One bracket a year is wanted to hang the working head of a wall robot in front of its sliding carriage. Take the middle of the carriage's top face as datum; that face is 60 mm wide and 30 deep, with a slot across the width for M5 screws. The head's upright plate has its rear face 67 mm ahead of the datum, with two 5.5 mm holes 22 mm below it, 20 to each side. A printed motor holder sits on top of the bracket and is fixed by M4 screws 23 mm ahead, 20 to each side. All that hangs on the bracket weighs at most 2.4 kg, about 120 mm ahead of the datum.

The load goes from a level face to an upright one, so a sheet folded once is enough: 4 mm 5052-H32, which takes the bend with a 6 mm inner radius. Laser, press brake and tap make it without a weld.

The flat part is 60 mm wide, the full width of the carriage, and lies on its top. Two 5.5 mm holes over the slot hold it. The leg turns down and ends 32 mm below the datum, 10 mm past its two holes. That keeps the holes well away from the bend, so nuts sit flat behind them.

At the carriage screws the head's weight gives 2.4 x 9.81 x 0.12 = 2.8 N m. Across the holes 49 mm of sheet is left, so the stress is about 22 MPa, which leaves plenty for bumps. The motor holder gets two M4 threads tapped straight into the sheet, so the head's load never passes through plastic.

The model, in FreeCAD:

```python
"""Head arm. x runs across the width, y ahead and z up; the datum, the middle of the carriage's top face, lies at (0, 63, 76)."""

import FreeCAD as App
import Part
from FreeCAD import Vector

WALL = Vector(0, 1, 0)
SIDES = (-1, 1)
CLEAR = {2.5: 2.7, 3: 3.4, 4: 4.5, 5: 5.5, 6: 6.6, 8: 9}  # ISO 273
PROFILE = 30
HALF = PROFILE / 2
BLOCK_H = 13
MAST_PLATE_T = 5
STAGE_PITCH = PROFILE + BLOCK_H + MAST_PLATE_T
BEAM_H = 60
BEAM_Y = STAGE_PITCH + HALF
SADDLE_T = 3
STUB_L = 60
STUB_Z = BEAM_H / 2 + BLOCK_H + SADDLE_T
ARM_T, ARM_LEG, ARM_SCREW_X, ARM_SCREW_Z = 4, 36, 20, 54
ARM_TOP = STUB_Z + PROFILE + ARM_T
CRADLE_SCREW_Y = 86
SPINDLE_Y = 130


def bend_radius(thickness):
    return thickness if thickness < 3 else 1.5 * thickness


def folded(start, corner, end, thickness):
    """The section of sheet that is bent square along its middle line."""
    before = (corner - start).normalize()
    after = (end - corner).normalize()
    outward = (before - after).normalize()
    half = thickness / 2
    inner = bend_radius(thickness)
    outer = inner + thickness
    centre = corner + (after - before) * (inner + half)

    start_out, start_in = start - after * half, start + after * half
    end_out, end_in = end + before * half, end - before * half
    outer_a, outer_b = centre - after * outer, centre + before * outer
    inner_a, inner_b = centre - after * inner, centre + before * inner
    edges = [
        Part.LineSegment(start_out, outer_a),
        Part.Arc(outer_a, centre + outward * outer, outer_b),
        Part.LineSegment(outer_b, end_out),
        Part.LineSegment(end_out, end_in),
        Part.LineSegment(end_in, inner_b),
        Part.Arc(inner_b, centre + outward * inner, inner_a),
        Part.LineSegment(inner_a, start_in),
        Part.LineSegment(start_in, start_out),
    ]
    return Part.Face(Part.Wire([e.toShape() for e in edges]))


middle_y, middle_z = SPINDLE_Y - ARM_T / 2, ARM_TOP - ARM_T / 2
x = -STUB_L / 2
section = folded(Vector(x, STAGE_PITCH, middle_z), Vector(x, middle_y, middle_z), Vector(x, middle_y, ARM_TOP - ARM_LEG), ARM_T)
arm = section.extrude(Vector(STUB_L, 0, 0))

holes = []
for s in SIDES:
    for y, d in ((BEAM_Y, CLEAR[5]), (CRADLE_SCREW_Y, 4)):
        holes.append(Part.makeCylinder(d / 2, 3 * ARM_T, Vector(s * ARM_SCREW_X, y, ARM_TOP - 2 * ARM_T)))
    holes.append(Part.makeCylinder(CLEAR[5] / 2, 3 * ARM_T, Vector(s * ARM_SCREW_X, SPINDLE_Y - 2 * ARM_T, ARM_SCREW_Z), WALL))
arm = arm.cut(holes)

result = arm
Part.show(result)
```
